Drive wheel centre for a carrier, 240 a year. A tyre 10 mm thick and 40 wide is moulded onto it later; the finished wheel is 200 mm in diameter. Datum: the gearbox flange, positive outwards.

- Gearbox flange: spigot 35 mm diameter and 15.5 long, six M6 threads on a 52 mm circle, and two 5 mm pins on the same circle, at 30° to the first thread, standing out 14 mm.
- Behind the flange, a gearbox and its screw heads fill 118 mm diameter. A flat plate stands at −34 and reaches past the wheel on one side.
- Load 1.7 kN at most; drive torque 87 N·m peak.
- The body's 3 mm skin starts at +11. Its wheel opening has a radius of 101, centred 1 mm below the axle, and the wheel moves 12.5 mm up and down in it.
- Nothing may stand out past +17.
- The tyre must not creep sideways.

The hub wraps around the gearbox, so that the tyre runs near the gearbox's bearings. It is a dished cup turned from C45 bar: a web on the flange and a rim reaching back to −32, 2 mm short of the plate. Inside, 158 mm clears the gearbox.

The spigot centres it and six M6 screws drive it. With about 9 kN of preload each and friction of 0.15, they hold 6 × 9 × 0.15 × 26 = 210 N·m against 87. The pins only clock the wheel, so their holes are a loose 5.3. Counterbores 7.5 deep sink the screw heads.

The rim is 180 in diameter and ends at +8, so the tyre stays 3 mm behind the skin. Only a crown of about 160 diameter stands in the opening, up to +16, and it keeps some 6 mm clear at full travel.

Two grooves in the rim, 5 wide and 1 deep, key the tyre sideways. The rim stays bare for bonding; the face is painted.

The part in build123d (millimetres):

```python
"""Wheel hub."""

import math
from build123d import *

HANGING = (Align.CENTER, Align.CENTER, Align.MAX)
CLEAR = {3: 3.4, 4: 4.5, 5: 5.5, 6: 6.6, 8: 9, 10: 11}
LEAD_IN = 0.5


def circle_of(diameter, count, start=0):
    """Points evenly spaced on a bolt circle."""
    turns = [math.radians(start + 360 * k / count) for k in range(count)]
    return [(diameter / 2 * math.cos(t), diameter / 2 * math.sin(t)) for t in turns]


HUB_D = 180
HUB_BORE = 158
HUB_FACE = 16
HUB_BACK = -32
TREAD_FACE = 8
HUB_CROWN_D, HUB_CROWN_Z = 160, 12  # tyre and rim run 3 behind the skin; only the hub's crown stands in the wheel opening, 6 clear of it at full travel
TREAD_KEYS, TREAD_KEY = (-23, -7), (5, 1)  # grooves in the rim that key the tread
SPIGOT_D = 35
WHEEL_CIRCLE = 52
HUB_DISH_D = 72
WHEEL_CBORE = (11, 7.5)
WHEEL_SCREWS, WHEEL_PINS = circle_of(WHEEL_CIRCLE, 6), circle_of(WHEEL_CIRCLE, 2, 30)


def turned(*profile, mode=Mode.ADD):
    """Revolves a closed (radius, z) outline about z."""
    with BuildSketch(Plane.XZ) as half:
        Polygon(*profile, align=None)
    revolve(half.sketch.moved(Location()), Axis.Z, mode=mode)


def bored(places, d, depth):
    """Flat-bottomed holes that run against each place's z."""
    with Locations(*places):
        Cylinder(d / 2, depth, align=HANGING, mode=Mode.SUBTRACT)


HUB_DISH, WHEEL_PIN_HOLE = 1, 5.3  # the spigot centres the wheel and the six screws drive it and hold 210 N m; the pins only clock it
KEY_GROOVES = [(z - TREAD_KEY[0] / 2, z + TREAD_KEY[0] / 2) for z in TREAD_KEYS]
HUB_RIM = [(HUB_D / 2 - depth, z) for z0, z1 in KEY_GROOVES for depth, z in ((0, z0), (TREAD_KEY[1], z0), (TREAD_KEY[1], z1), (0, z1))]
HUB_CROWN = [(HUB_D / 2, TREAD_FACE), (HUB_CROWN_D / 2 + 5, TREAD_FACE), (HUB_CROWN_D / 2 + 3, HUB_CROWN_Z - 1.5), (HUB_CROWN_D / 2, HUB_CROWN_Z), (HUB_DISH_D / 2 + 8, HUB_FACE)]

a, b, r, c = SPIGOT_D / 2, HUB_BORE / 2, HUB_D / 2, LEAD_IN
floor = HUB_FACE - HUB_DISH
with BuildPart() as hub:
    turned((a + c, 0), (b, 0), (b, HUB_BACK + 1), (b + 1, HUB_BACK), (r, HUB_BACK), *HUB_RIM, *HUB_CROWN, (HUB_DISH_D / 2 + 2, HUB_FACE), (HUB_DISH_D / 2, floor), (a, floor), (a, c))
    bored([(*p, floor) for p in WHEEL_SCREWS], *WHEEL_CBORE)
    bored([(*p, floor) for p in WHEEL_SCREWS], CLEAR[6], floor)
    bored([(*p, floor) for p in WHEEL_PINS], WHEEL_PIN_HOLE, floor)

result = hub.part
```
